- Arm of a laser marker: it carries the scan head at its front and encloses the optics that feed it. Datum: the laser's axis at the front end; y to the rear. Length: 380 mm.
- Optics: a sled 60 wide and 6 thick slides in from the end. Its parts need 28 mm from sled to axis. Two M5 screws hold it from below, at y = 100 and 200.
- Keys must reach screws from above at x = 21.5, y = 215 and 320, and from the left two M3 screws at y = 47.6 and 62.4, z = 4.25. A third M3 screw, at y = 55, z = -8.5, is set before the sled goes in.
- Two cables pass above the optics, about 65 mm over the axis.
- Support below: M5 screws at x = ±36, y = 250 and 355. Head bracket below: x = ±36, y = 17 and 43.
- Both ends are closed by screwed plates.
- Head: 60 N, 87 mm ahead of the front end.
- Dust must stay out. 150 a year.

Everything inside lies along one line, so a constant section suits it. An extrusion in 6063 can include the guides and screw ports that a folded box would need added.

The tube is 110 wide. Its floor is 6 mm thick, for the M5 threads of support and bracket; the other walls are 2.5 mm. Floor, sled and optics add up to 6 + 6 + 28 = 40 mm from underside to axis. Above the axis it rises 104 mm, so the cables run clear over the optics.

Two low ribs on the floor stand 60.6 mm apart. They guide the sled with 0.6 mm of play until its screws are tight. Four ports, 4.2 mm in diameter, take M5 threads 14 deep at each end for the plates. The bosses round the lower two run down into the floor. At 10 mm high, like the upper ones, they would end 1 mm above it and leave a slit 11.5 mm deep, and a die tongue that thin and long would break.

Three 20 mm holes admit a key to the optics' screws, and are sized for standard rubber plugs, so dust stays out afterwards. The left one, centred at y = 55, z = 5.5, serves both screws on that side. The piece is sawn, drilled in a jig and powder-coated.

The part in FreeCAD (millimetres):

```python
"""Beam tube. The laser runs along its y axis."""

import math

import FreeCAD as App
import Part
from FreeCAD import Vector

LEFT, BACK, FRONT, UP, DOWN = Vector(-1, 0, 0), Vector(0, 1, 0), Vector(0, -1, 0), Vector(0, 0, 1), Vector(0, 0, -1)


def pm(size):
    return -size, size


def grid(us, vs):
    return [(u, v) for u in us for v in vs]


CLEAR = {3: 3.4, 4: 4.5, 5: 5.5, 6: 6.6, 8: 9, 12: 13}
TUBE_L = 380
TUBE_W = 110
TUBE_UNDER = 40
TUBE_OVER = 104
TUBE_WALL = 2.5
TUBE_FLOOR = 6
TUBE_PORTS = grid(pm(46), (-28,)) + grid(pm(42), (90,))
TUBE_SHELF_SCREWS, TUBE_BRACKET_SCREWS = grid(pm(36), (250, 355)), grid(pm(36), (17, 43))
SLED_W = 60
SLED_SCREWS = [(0, 100), (0, 200)]
SLED_PLAY = 0.6
CLAMP_Y = (215, 320)
CLAMP_SCREW_X = 21.5
COMBINER_Y = 55
ACCESS_D, CLAMP_WAYS, DIODE_WAY = 20, grid((CLAMP_SCREW_X,), CLAMP_Y), [(COMBINER_Y, 5.5)]  # for a key


def top(z, points):
    return [(Vector(x, y, z), UP) for x, y in points]


def under(z, points):
    return [(Vector(x, y, z), DOWN) for x, y in points]


def left(x, points):
    return [(Vector(x, y, z), LEFT) for y, z in points]


def back(y, points):
    return [(Vector(x, y, z), BACK) for x, z in points]


def front(y, points):
    return [(Vector(x, y, z), FRONT) for x, z in points]


def drill(spots, d, depth):
    """Cylinders that go into the part, against the way each spot faces."""
    return [Part.makeCylinder(d / 2, depth, point, way * -1) for point, way in spots]


def long_edges(solid):
    """The edges that run the length of the tube."""
    return [e for e in solid.Edges if abs(e.CenterOfMass.y - TUBE_L / 2) < 0.01]


def patch(us, vs, radius=0):
    """A bar along the tube, between two x and two z."""
    bar = Part.makeBox(abs(us[1] - us[0]), TUBE_L, abs(vs[1] - vs[0]), Vector(min(us), 0, min(vs)))
    return bar.makeFillet(radius, long_edges(bar)) if radius else bar


def outline(points):
    """A bar along the tube through corners (x, z)."""
    corners = [Vector(x, 0, z) for x, z in points]
    return Part.Face(Part.makePolygon(corners + corners[:1])).extrude(Vector(0, TUBE_L, 0))


ACCESS_WAYS = top(TUBE_OVER, CLAMP_WAYS) + left(3 - TUBE_W / 2, DIODE_WAY)


def tube_corners(inset=0.0):
    w, skirt = TUBE_W / 2 - inset, -10 - inset
    half = [(w, inset - TUBE_UNDER), (w, skirt), (w - 3, skirt + 3), (w - 3, TUBE_OVER - 7 - inset / 2), (w - 10 + inset / 2, TUBE_OVER - inset)]
    return half + [(-x, z) for x, z in half[::-1]]


tube = outline(tube_corners())
tube = tube.makeFillet(2, [e for e in long_edges(tube) if abs(e.CenterOfMass.z + TUBE_UNDER) < 0.01])
tube = tube.cut(outline(tube_corners(TUBE_WALL)))

bars = [patch(pm(TUBE_W / 2 - 2), (1 - TUBE_UNDER, TUBE_FLOOR - TUBE_UNDER))]
for s in pm(1):  # two ribs guide the sled
    bars.append(patch((s * (SLED_W + SLED_PLAY) / 2, s * (SLED_W / 2 + 3)), (1 - TUBE_UNDER, TUBE_FLOOR + 3 - TUBE_UNDER)))
for x, z in TUBE_PORTS:  # the lower bosses run into the floor, so that no slit is left under them
    bars.append(patch((x - math.copysign(5, x), math.copysign(TUBE_W / 2 - 1 - 3 * (z > 0), x)), (z - 5 - 3 * (z < 0), z + 5), 1.5))
tube = tube.multiFuse(bars).removeSplitter()
tube = tube.cut(drill(front(0, TUBE_PORTS), 4.2, TUBE_L))

holes = drill(front(0, TUBE_PORTS) + back(TUBE_L, TUBE_PORTS), 5, 14)
holes += drill(under(-TUBE_UNDER, TUBE_SHELF_SCREWS + TUBE_BRACKET_SCREWS), 5, TUBE_FLOOR)
holes += drill(under(-TUBE_UNDER, SLED_SCREWS), CLEAR[5], TUBE_FLOOR)
holes += drill(ACCESS_WAYS, ACCESS_D, TUBE_WALL)

result = tube.cut(holes).removeSplitter()
Part.show(result)
```
